We need loose spacers for the cam shaft of a breaker's spring drive. I count seven in each breaker, 21,000 a year.

The shaft has a hexagon 15.9 across flats, with its corners turned to 18. Cams and a latch catch slide onto it and must keep their places along it. The gaps to fill are:

- left: 10 mm between cam and bearing
- right: 2 mm between cam and catch, and 2 mm between catch and flag cam

At each end of the stack a bronze bearing flange, 24 in diameter, stands 0.2 away. Next to the cams, the heads of two roller studs come as near as 14.5 to the shaft's axis.

The spacers pass on no torque. The shaft makes one turn for each closing, a few times a month, greased and indoors.

Gaps of 10, 2 and 2 mm share one measure, so a single washer 2 thick fills them all: five on the left and two on the right. A turned sleeve for the wide gap would be one more part to make and stock. At 21,000 a year the washer is blanked from mild steel strip, which is enough for a part without torque, and zinc plated.

The hole is a hexagon 16.2 across flats, 0.3 over the shaft's, so it slides on easily. It makes the washer turn with the shaft, and the rubbing takes place at the greased bronze flange.

An outside diameter of 25 covers that flange's 24 and passes the roller studs' heads with 2 to spare. It leaves 3.1 of steel outside the hexagon's corners.

Thickness errors of five sheets add up on the left. The end play of 0.2 at each side has to absorb them. With ordinary sheet it can't: at 2 thick that may be 0.1 over, so the five come to 0.5 too much, more than the 0.4 of both sides together, and the shaft would bind. The washers must therefore be blanked from cold-rolled strip held to 2 ± 0.03, and tumbled free of burrs before plating. All seven then add 0.21 at most, and 0.005 of zinc on each face another 0.07, which leaves 0.12 of the 0.4 for the errors of the other parts. That is too little for eight more lengths, 0.015 each: the shaft between its shoulders, two cams, catch, flag cam, two bearing flanges and the width of the frame. So the stack must also be measured on its shaft before it goes in, against the room between the flanges, and where less than 0.1 of play would remain, one washer on the left is ground thinner.

The model, in FreeCAD:

```python
"""Cam washer. These fill the shaft between cams, catch and bushes."""

import FreeCAD as App
import Part
from FreeCAD import Vector
from math import cos, radians, sin, sqrt

CAM_HEX = 16
CAM_WASHER_T = 2

piece = Part.makeCylinder(25 / 2, CAM_WASHER_T, Vector(-CAM_WASHER_T / 2, 0, 0), Vector(1, 0, 0))

radius = (CAM_HEX + 0.2) / sqrt(3)
corners = [
    Vector(-CAM_WASHER_T, radius * cos(radians(60 * k)), radius * sin(radians(60 * k)))
    for k in range(6)
]
hexagon = Part.Face(Part.makePolygon(corners + corners[:1]))
piece = piece.cut(hexagon.extrude(Vector(2 * CAM_WASHER_T, 0, 0)))

result = piece
Part.show(result)
```
